Four cable ports stand side by side on a circuit board. This part is their shared roof and two outer sides, and it shields them. In mm, x runs back from the board's front edge, y from the row's middle, z up from the board.

- Ports: 11 pitch, 10.75 wide, z 1.29 to 12.05, mouth x -7, rear x 30.75. Rim notches at port middles, 2.6 wide at the foot, 0.4 deep.
- Plug hooks: roof windows 1.5 x 1.25 at x -5.35, 4.15 either side of each port's middle.
- Dividers at y -11, 0, 11: lugs 2.2 x 0.25 through the roof at x -5.2, 15.85, 28.
- Floor: under the sides to x 10.6.
- Rear cover: 0.25 thick, wrapping the sides from z 1.2 to 9.4.
- Outer connectors: side grooves z 7.4 to 9.2, 0.7 deep; support them at x 21.
- Board: 1.57 thick, 1.1 holes at x 3.5 and 16.8, y ±22.

Each side carries 15 N of cable pull. Yearly need: 20,000.

The outer ports end at y 21.875 and the legs' holes are centred on 22, so the sides are 0.25 mm stainless 304. It is stiff for its thickness and needs no plating. One strip bent into a U gives roof and sides without a seam, and a progressive die suits 20,000 a year.

Each side ends in two press-fit legs, 1.22 mm wide for the 1.1 mm holes, with an eye that lets them close. Under 15 N a side, the eye section carries 7.5 / (0.25 x 0.84) = 36 MPa. Shoulders 2.2 mm wide stop the legs at the board's face.

The roof slots are 2.35 x 0.38 mm, which gives the lugs play in both directions. In each side a tongue 2 mm wide leans in by 20° and enters the connector's groove, so the connector can't drop before the board is fitted. The sides are cut back 0.5 mm at the rear, up to z 9.65, to make room for the cover's bends.

CAD program (CadQuery, mm):

```python
"""Cage shell."""

from math import cos, radians, sin, tan
import cadquery as cq

BOARD_T = 1.57
PORTS = 4
PORT_PITCH = 11
PORT_H = 10.76
CAGE_T = 0.25
MOUTH_X, REAR_X, CAGE_H, SKIRT_Z = -7, 30.75, 12.3, 0.4
LEG_XS = (3.5, 16.8)
LEG_W = 1.22
LEG_L = 2
LEG_SHOULDER = 2.2
EYE_W = 0.38
EYE_L = 1.2
LATCH_X, LATCH_L, LATCH_W, LATCH_Y = -5.35, 1.5, 1.25, 4.15
NOTCH_W, NOTCH_DEPTH = 2.6, 0.4
LUG_XS = (-5.2, 15.85, 28)
LUG_W = 2.2
SLOT_W = 0.38
SLOT_PLAY = 0.15
LANCE_X, LANCE_Z, LANCE_W, LANCE_L, LANCE_RISE = 21, 8.4, 2, 1.6, 20
WING_ZS = (1.2, 9.4)
RECEPTACLE_X = 10.6
CAGE_W = PORTS * PORT_PITCH + CAGE_T
ROOF_Z = CAGE_H - CAGE_T
FLOOR_Z = ROOF_Z - PORT_H
MOUTH_Z = FLOOR_Z + PORT_H / 2
PORT_YS = [(i - (PORTS - 1) / 2) * PORT_PITCH for i in range(PORTS)]
WALL_YS = [(i - PORTS / 2) * PORT_PITCH for i in range(PORTS + 1)]
DIVIDER_YS = WALL_YS[1:-1]


def channel(width, top, radius):
    """A block along the cage, from below the legs to its top, with rounded upper edges."""
    bottom = -LEG_L - 1
    return (
        cq.Workplane("XY", origin=(MOUTH_X, 0, bottom))
        .box(REAR_X - MOUTH_X, width, top - bottom, centered=(False, True, False))
        .edges("|X and >Z")
        .fillet(radius)
    )


def leg(x, z):
    """The outline of a press-fit leg under its shoulder, which hangs from z; the board's face is at 0."""
    half, point, shoulder = LEG_W / 2, -BOARD_T + 0.1, LEG_SHOULDER / 2
    left = [(-shoulder, z), (-shoulder, 0), (-half, 0), (-half, point), (-half / 2.5, -LEG_L)]
    right = [(-u, v) for u, v in reversed(left)]
    return [(x + u, v) for u, v in left + right]


def notch(middle):
    """The notch in the rim at the middle of a port's wall."""
    half = NOTCH_W / 2
    return [
        (MOUTH_X, middle + half + NOTCH_DEPTH),
        (MOUTH_X + NOTCH_DEPTH, middle + half),
        (MOUTH_X + NOTCH_DEPTH, middle - half),
        (MOUTH_X, middle - half - NOTCH_DEPTH),
    ]


t, y = CAGE_T, WALL_YS[-1]

# A side wall stands on the floor in front, and on its legs
wall = (
    cq.Workplane("XZ")
    .polyline(
        [(MOUTH_X, FLOOR_Z)]
        + leg(LEG_XS[0], FLOOR_Z)
        + [(RECEPTACLE_X, FLOOR_Z), (RECEPTACLE_X, SKIRT_Z)]
        + leg(LEG_XS[1], SKIRT_Z)
        + [
            (REAR_X - 2 * t, SKIRT_Z),
            (REAR_X - 2 * t, WING_ZS[1] + t),
            (REAR_X, WING_ZS[1] + t),
            (REAR_X, CAGE_H),
            (MOUTH_X, CAGE_H),
        ]
        + notch(MOUTH_Z)
    )
    .close()
    .pushPoints([(x, -BOARD_T / 2) for x in LEG_XS])
    .slot2D(EYE_L, EYE_W, 90)
    .extrude(CAGE_W, both=True)
)
shell = channel(CAGE_W, CAGE_H, 2 * t).cut(channel(CAGE_W - 2 * t, ROOF_Z, t)).intersect(wall)

# In the roof: the notches, two windows per port for the plug's hooks, and the slots for the dividers' lugs
roof = cq.Workplane("XY", origin=(0, 0, ROOF_Z))
for middle in PORT_YS:
    shell = shell.cut(roof.polyline(notch(middle)).close().extrude(t))
windows = (
    roof.pushPoints([(LATCH_X, middle + side * LATCH_Y) for middle in PORT_YS for side in (-1, 1)])
    .box(LATCH_L, LATCH_W, t, centered=(True, True, False))
    .edges("|Z")
    .fillet(t)
)
slots = (
    roof.pushPoints([(x, divider) for x in LUG_XS for divider in DIVIDER_YS])
    .rect(LUG_W + SLOT_PLAY, SLOT_W)
    .extrude(t)
)
shell = shell.cut(windows).cut(slots)

# A lance in each side holds the outer receptacle
root, rise = LANCE_Z - LANCE_L / 2, radians(LANCE_RISE)
bend = 1.5 * t
setback = bend * tan(rise / 2)


def on_bend(radius, angle, run=0):
    """A point on the tongue's bend, or a run further along its tangent."""
    return (
        y - bend + radius * cos(angle) - run * sin(angle),
        root - setback + radius * sin(angle) + run * cos(angle),
    )


tongue = (
    cq.Workplane("YZ", origin=(LANCE_X, 0, 0))
    .moveTo(y + t / 2, root - t)
    .lineTo(*on_bend(2 * t, 0))
    .threePointArc(on_bend(2 * t, rise / 2), on_bend(2 * t, rise))
    .lineTo(*on_bend(2 * t, rise, LANCE_L - setback))
    .lineTo(*on_bend(t, rise, LANCE_L - setback))
    .lineTo(*on_bend(t, rise))
    .threePointArc(on_bend(t, rise / 2), on_bend(t, 0))
    .lineTo(y - t / 2, root - t)
    .close()
    .extrude(LANCE_W / 2 - 0.01, both=True)
)
openings = (
    cq.Workplane("XY", origin=(0, 0, LANCE_Z))
    .pushPoints([(LANCE_X, -y), (LANCE_X, y)])
    .box(LANCE_W, t, LANCE_L)
)
shell = shell.cut(openings).union(tongue).union(tongue.mirror("XZ"))

result = shell
```
